Two HDPE shells of a floating screw drum butt together, and this part joins them from inside, keeps water out at the seam and passes 11 N m between them from -5 to 80 °C. Measured from the seam, each shell has a 126 mm bore to 14 mm, which narrows to 124 between 17 and 24 mm, and four countersunk M3 screws at 11 mm, 90 degrees apart. The drum's two flights run on across the seam, and both shells' screws lie 45 degrees from where they cross it, so the two rows are in line. A fixed drive unit that comes in through a 74 mm opening must pass through the middle; 200 are needed a year.

Heat decides the material. An aluminium ring would grow about 1 mm less across its diameter than the shells over 60 K, and most of the seal's squeeze would go. I turn it from HDPE like the shells, 48 mm long, so that all three grow together.

The middle is 125.8 mm across and centres both shells. Beyond it the ring steps down to 123.8, with a groove for a 3 mm O-ring on each side. The cord is squeezed by 0.7 mm on the shell's narrow land. Before that it stands 0.3 mm clear of the wider bore, so it passes the screw holes without being cut.

HDPE threads would strip, so eight blind holes take brass M3 inserts. At 11 N m each of the four screws in a shell carries about 43 N. The bore is 109 mm in the middle, which leaves 8.4 mm of wall for the inserts, and 113 at the ends to save weight. Both pass the drive easily.

CAD program (build123d, mm):

```python
"""Seam ring. Joins the shells at the rear seam and lets the drive through."""

from build123d import *

def facing(origin, normal, x_dir=None):
    """A place whose z points out of the work, against the screw or tool that comes in."""
    return Plane(origin=origin, x_dir=x_dir, z_dir=normal).location


def radial(radius, angle, z):
    return Rot(0, 0, angle) * facing((radius, 0, z), (1, 0, 0), (0, 1, 0))


def sunk(places, depth):
    return [place * Pos(0, 0, -depth) for place in places]


def on(frames, places):
    return [frame * place for frame in frames for place in places]


DRILL_POINT = 0.3  # 118 degrees: length of the point over the diameter
GROOVE_DEPTH = 1.55
PLAY = 0.1  # of spigots and pockets, a side
CORE_R = 66
SHELL_WALL = 3
SEAM_ROW, SEAM_ANGLE = 11, 45  # radial screws from the seam, and from the flights
SEAM_SCREWS = [radial(CORE_R, SEAM_ANGLE + 90 * k, SEAM_ROW) for k in range(4)]
SHELL_BORE_R = CORE_R - SHELL_WALL
LAND_R = SHELL_BORE_R - 1
SEAM_GROOVE_Z = 18
SEAM_GROOVE_W = 4
SEAM_GROOVE_DEPTH = 2.3
SEAM_INSERT_D = 4
SEAM_INSERT_HOLE = 5.5
TURNED_GROOVE_W = 2.65
BULKHEAD_HALF, BULKHEAD_STEP_Z, BULKHEAD_BORE_R, BULKHEAD_RIM_R = 24, 14, 54.5, 56.5


def outline(*corners):
    """A polygon in XY. A corner's third number is its radius."""
    with BuildSketch() as flat:
        Polygon(*[corner[:2] for corner in corners], align=None)
        for corner in corners:
            if len(corner) > 2:
                fillet(flat.vertices().sort_by_distance((*corner[:2], 0))[0], corner[2])
    return flat.sketch


def half_section(*corners):
    """A turned piece's section in XZ, from corners (r, z). A corner's third number is its chamfer."""
    points = []
    for before, corner, after in zip((corners[-1], *corners), corners, (*corners[1:], corners[0])):
        here = Vector(*corner[:2])
        points += [here + (Vector(*near[:2]) - here).normalized() * corner[2] for near in (before, after)] if len(corner) > 2 else [here]
    return Plane.XZ * outline(*[(p.X, p.Y) for p in points])


def grooved(radius, z, depth=GROOVE_DEPTH, width=TURNED_GROOVE_W):
    """The four corners of a turned groove that begins at z."""
    return (radius, z), (radius - depth, z), (radius - depth, z + width), (radius, z + width)


def mirrored(corners):
    """The same corners on the other side of z = 0, so that they run on into the given ones."""
    return [(r, -z, *rest) for r, z, *rest in reversed(corners)]


class Bore(BasePartObject):
    """A stepped hole down from z = 0 through corners (diameter, depth). It also clears what stands up to `above`."""

    def __init__(self, *steps, above=0):
        points = [(0, 0, above), (steps[0][0] / 2, 0, above), *[(d / 2, 0, -depth) for d, depth in steps], (0, 0, -steps[-1][1])]
        section = Face(Wire.make_polygon(list(dict.fromkeys(points))))
        super().__init__(part=Solid.revolve(section, 360, Axis.Z), mode=Mode.SUBTRACT)


class Drilled(Bore):
    """A blind hole with the drill's point."""

    def __init__(self, diameter, depth, above=0):
        super().__init__((diameter, depth), (0, depth + DRILL_POINT * diameter), above=above)


BULKHEAD_HOLES = on([Pos(0, 0, 0), Pos(0, 0, -2 * SEAM_ROW)], sunk(SEAM_SCREWS, SHELL_WALL + PLAY))


def seam_spigot():
    """The outside of what joins two shells, with an O-ring groove for each."""
    r = LAND_R - PLAY
    half = (SHELL_BORE_R - PLAY, BULKHEAD_STEP_Z, 0.5), (r, BULKHEAD_STEP_Z), *grooved(r, SEAM_GROOVE_Z, SEAM_GROOVE_DEPTH - PLAY, SEAM_GROOVE_W), (r, BULKHEAD_HALF, 0.8)
    return *mirrored(half), *half


BULKHEAD_MOUTH = ((BULKHEAD_RIM_R, BULKHEAD_HALF), (BULKHEAD_RIM_R, BULKHEAD_STEP_Z + 1), (BULKHEAD_BORE_R, BULKHEAD_STEP_Z + 1, 0.5))

with BuildPart() as ring:
    revolve(half_section(*mirrored(BULKHEAD_MOUTH), *seam_spigot(), *BULKHEAD_MOUTH), Axis.Z)
    with Locations(*BULKHEAD_HOLES):
        Drilled(SEAM_INSERT_D, SEAM_INSERT_HOLE, above=0.5)

result = ring.part
```
